- What it does: guards the right flank of a two-deck teaching robot car, gives children a place to grip it, and carries bolt-on parts.
- Datum: centre of the upper deck's top face; x to the tail, y to the right, z up.
- Deck: radius 42.5 mm, 1.6 mm thick, with M4 clearance holes at x = ±4, y = 36.
- Wheel: 34 mm across, centred at x = 9, z = -38.4, between y = 31 and 37.5. It must pull off sideways with this part in place.
- An infrared sensor at x = -16, y = 28, z = -4.5 looks forward and outward at 45°; keep its axis free.
- Front plate: the rear edge of its right wing runs from x = -34, y = 35, z = -4 down to x = -37, y = 31, z = -16; stay clear of it.
- Nothing beyond y = 52.
- A hand presses inward with 30 N, up to 30 mm below the deck.
- Add-ons use M4 screws at 8 mm pitch, facing sideways and obliquely to front and rear.
- 3,000 a year, indoors.

The grip puts 30 N × 30 mm = 900 N·mm into the top flange. In 1.5 mm aluminium 5052, with four 4.5 mm holes across the flange, the remaining 23 mm of width sees about 100 MPa, against a yield of about 160. Laser cutting and a press brake make the part, and powder coating finishes it.

The skirt is tucked in 4° toward the floor. Its lower edge is cut up over the wheel and stays about 4 mm outside the tyre's outline, so the wheel slides out under it.

At the front a tab folds in by 38°, and at the rear a fin by 25°. Each has two holes, so add-ons can face obliquely, and the skirt has three more. The tab begins about 6 mm below the deck's top face and slopes down from there, which lets the sensor's axis pass over it. Its front edge follows the front plate's wing, a little over 1 mm away. The first two of the flange's four holes take the deck screws; the other two have no matching holes in the deck.

The part in CadQuery (millimetres):

```python
"""Right plate."""

import math
import cadquery as cq

BRICK_PITCH = 8  # toy brick grid
PAIR = (-BRICK_PITCH / 2, BRICK_PITCH / 2)
SIDE_PAIR_Y = 36
SHEET_T, BEND_R = 1.52, 1.6
ARMOUR_HOLE = 4.5  # 4.3 after the powder
SIDE_Y, SIDE_LEAN = 45.6, -4  # the skirt is tucked in toward the floor
SIDE_FRONT, SIDE_REAR = -20, 32.5
FLANGE_Y, FLANGE_FRONT, FLANGE_REAR = 29.5, -8, 22
SKIRT_HOLE_X, SKIRT_HOLE_Y = -0.5, -8.6
ARCH = [(15.5, -19, 2), (-2, -18.2, 10)]  # cut away over the wheel
TAB_ROOT, TAB_ANGLE = ((-19, -29), (-23, -7.3)), 38
TAB_TIPS, TAB_HOLE = [(21, 13.5, 4), (-4.5, 25.5, 4)], (9.3, 5.3)
FIN_ROOT, FIN_ANGLE = ((35.3, -9.4), (35.3, -31)), 25
FIN_TIPS, FIN_HOLE = [(24.5, 21.5, 5), (4, 15.5, 3)], (13.5, 5.5)


def outline(corners):
    """A polygon of (x, y) and (x, y, corner radius)."""
    points = [corner[:2] for corner in corners]
    sketch = cq.Sketch().polygon([*points, points[0]])
    for x, y, radius in (corner for corner in corners if len(corner) == 3):
        sketch = sketch.vertices(cq.selectors.NearestToPointSelector((x, y, 0))).fillet(radius).reset()
    return sketch


def setback(angle):
    return (BEND_R + SHEET_T) * math.tan(math.radians(angle / 2))


def flange_corners(root, tips):
    return [(0, 0), (math.dist(*root), 0), *tips]


def side_plate_layout():
    """The right side plate."""
    lean, angle = math.radians(SIDE_LEAN), 90 - SIDE_LEAN
    top, start = -setback(angle), SIDE_Y - setback(angle)
    tab = (TAB_ROOT, TAB_ANGLE, TAB_TIPS, [(TAB_HOLE[0], TAB_HOLE[1] + n * BRICK_PITCH) for n in range(2)])
    fin = (FIN_ROOT, FIN_ANGLE, FIN_TIPS, [(FIN_HOLE[0], FIN_HOLE[1] + n * BRICK_PITCH) for n in range(2)])
    root = ((SIDE_FRONT, top), (SIDE_REAR, top))
    flange = (root, angle, [(x - SIDE_FRONT, start - FLANGE_Y, 2) for x in (FLANGE_REAR, FLANGE_FRONT)],
              [(PAIR[0] + n * BRICK_PITCH - SIDE_FRONT, start - SIDE_PAIR_Y) for n in range(4)])
    return (cq.Plane((0, SIDE_Y, SHEET_T), (1, 0, 0), (0, -math.cos(lean), -math.sin(lean))),
            [*root, *FIN_ROOT, *ARCH, *TAB_ROOT], [(SKIRT_HOLE_X + n * BRICK_PITCH, SKIRT_HOLE_Y) for n in range(3)], [tab, fin, flange])


plane, corners, skirt_holes, flanges = side_plate_layout()

sheet = cq.Workplane(plane).placeSketch(outline(corners)).extrude(SHEET_T)
sheet = sheet.cut(cq.Workplane(plane).pushPoints(skirt_holes).circle(ARMOUR_HOLE / 2).extrude(SHEET_T))

for root, angle, tips, holes in flanges:
    start, end = (plane.toWorldCoords(point) for point in root)
    root_plane = cq.Plane(start, end - start, plane.zDir)
    bend = (
        cq.Workplane(root_plane)
        .transformed(rotate=(90, 0, 0))
        .rect(math.dist(*root), SHEET_T, centered=False)
        .revolve(angle, (0, BEND_R + SHEET_T), (1, BEND_R + SHEET_T))
    )
    bent = (
        cq.Workplane(root_plane)
        .transformed(rotate=(angle, 0, 0), offset=(0, 0, BEND_R + SHEET_T))
        .workplane(offset=-BEND_R - SHEET_T)
    )
    sheet = sheet.union(bend).union(bent.placeSketch(outline(flange_corners(root, tips))).extrude(SHEET_T))
    sheet = sheet.cut(bent.pushPoints(holes).circle(ARMOUR_HOLE / 2).extrude(SHEET_T))

result = sheet
```
